- Holds the removable back panel of an oven's cabinet along one edge. Three are needed: left, right and top.
- Datum: the panel's inner face, on the chamber's axis, in mm.
- Cabinet cover, which carries the rails: side walls 216.4 from the axis, top 215.8 above it.
- The panel's 3.5 mm tapping screws stand 14 in from each wall: one in line with the axis and one 166 to either side. The panel comes off for service, so they are used repeatedly.
- The fan's opening in the panel reaches 188.5 above the axis and must stay clear.
- One rail also takes an M4 earth stud, 14 ahead of the panel.
- Load: panel and fan, under 30 N in all.
- 1,800 a year.

One plain angle serves all three edges, which makes 1,800 equal pieces a year in place of three kinds. It is laser-cut from DC01 steel and folded once. One leg is spot-welded to the cover and the other takes the panel's screws.

Both legs are 22 mm wide. Under the top, the screw leg then ends 193.8 mm above the axis, 5 mm clear of the fan's opening. The welded leg has room for the earth stud.

The length of 380 mm follows from the corners. A side rail ends 190 mm above the axis, 3.8 mm short of the top rail's edge, so the three never meet and need no mitres.

The load is small, so the screws set the thickness. In 1.52 mm a 3.5 mm tapping screw, with its pitch of 1.3 mm, finds a full turn of thread, which helps when the panel is taken off often. The three pilot holes are 2.8 mm.

The model, in FreeCAD:

```python
"""Rear rail. An angle along z: the leg along x is spot-welded in the cover, the leg along y takes the back panel.

The origin is not the brief's datum but the angle's outer corner at mid-length, where the panel's inner face meets the wall.
x runs from the panel into the cabinet, y from the wall toward the chamber's axis. FRONT is the rail's own -x, which points at the panel.
"""

import math

import FreeCAD as App
import Part
from FreeCAD import Vector

FRONT = Vector(-1, 0, 0)
UP = Vector(0, 0, 1)
STOUT = 1.52
TAPPING_PILOT = 2.8
RAIL_L, RAIL_LEG, RAIL_SCREW_INSET, RAIL_SCREWS = 380, 22, 14, (-166, 0, 166)

bottom = -RAIL_L / 2
bend = 2 * STOUT  # outer radius, and the bend's centre in x and y
outer_mid = bend - bend * math.sqrt(0.5)
inner_mid = bend - (bend - STOUT) * math.sqrt(0.5)

outer_arc = Part.Arc(
    Vector(0, bend, bottom), Vector(outer_mid, outer_mid, bottom), Vector(bend, 0, bottom)
).toShape()
leg_x = Part.makePolygon([
    Vector(bend, 0, bottom),
    Vector(RAIL_LEG, 0, bottom),
    Vector(RAIL_LEG, STOUT, bottom),
    Vector(bend, STOUT, bottom),
])
inner_arc = Part.Arc(
    Vector(bend, STOUT, bottom), Vector(inner_mid, inner_mid, bottom), Vector(STOUT, bend, bottom)
).toShape()
leg_y = Part.makePolygon([
    Vector(STOUT, bend, bottom),
    Vector(STOUT, RAIL_LEG, bottom),
    Vector(0, RAIL_LEG, bottom),
    Vector(0, bend, bottom),
])
section = Part.Face(Part.Wire([outer_arc] + leg_x.Edges + [inner_arc] + leg_y.Edges))
part = section.extrude(UP * RAIL_L)

holes = [
    Part.makeCylinder(TAPPING_PILOT / 2, 3 * STOUT, Vector(2 * STOUT, RAIL_SCREW_INSET, z), FRONT)
    for z in RAIL_SCREWS
]
result = part.cut(holes)
Part.show(result)
```
